A trolley's laser scanner looks out through a slot in the 2.5 mm steel front skirt. The strip of skirt below the slot is only 25.5 mm high and hangs on four 5 mm bridges. Please back it, so that it takes a 400 N kick in the middle.

Heights are from the floor, y from the skirt's front face. The skirt is 615 wide outside, with front corners of radius 60. The slot's lower edge is at 127.5, and the slot runs round both corners to y 170. The scanner's beam is at 133. Its round housing, 70 across, is centred at y 70 and reaches down to 122, so nothing may come nearer than y 35 in the middle. Stray reflections upset the scanner. We need 400 a year.

A flat plate on edge to the kick is the stiffest thing that fits, so I lay a 3 mm laser-cut U against the inside of the skirt, with its top level with the slot's lower edge and out of the beam. It needs no folds.

The front is 28 mm deep, which ends at y 30.5 and clears the scanner by 4.5 mm. If only the corners held it, 400 N on a 500 mm span would give 50 N m. Over 3 x 28² / 6 = 392 mm³ that is 128 MPa, below the 235 of mild steel, without counting strip or bridges.

The arms are 20 mm deep and run to y 205, so their last 35 mm are welded to skirt that has no slot in it. The inner corners at their ends are rounded. After powder coating the rib is painted matt black, to keep laser light from coming back.

The model, in CadQuery:

```python
"""Skirt rib. z is up from its underside, which lies 124.5 above the floor; y is from the skirt's front face."""

import cadquery as cq

DECK_W = 615
DECK_R = 60
SKIN = 2.5
RIB_T, RIB_FRONT, RIB_SIDE, RIB_END = 3, 28, 20, 205  # backs the strip under the slot against knocks

start = (True, False, False)
inner = (
    cq.Workplane("XY", origin=(0, SKIN + RIB_FRONT, 0))
    .box(DECK_W - 2 * (SKIN + RIB_SIDE), RIB_END - SKIN - RIB_FRONT, RIB_T, centered=start)
    .edges("|Z and <Y")
    .fillet(DECK_R - RIB_SIDE)
)
rib = (
    cq.Workplane("XY", origin=(0, SKIN, 0))
    .box(DECK_W - 2 * SKIN, RIB_END - SKIN, RIB_T, centered=start)
    .edges("|Z and <Y")
    .fillet(DECK_R - SKIN)
    .cut(inner)
    .edges("|Z and >Y")
    .edges("not (<X or >X)")
    .fillet(RIB_SIDE / 2)
)

result = rib
```
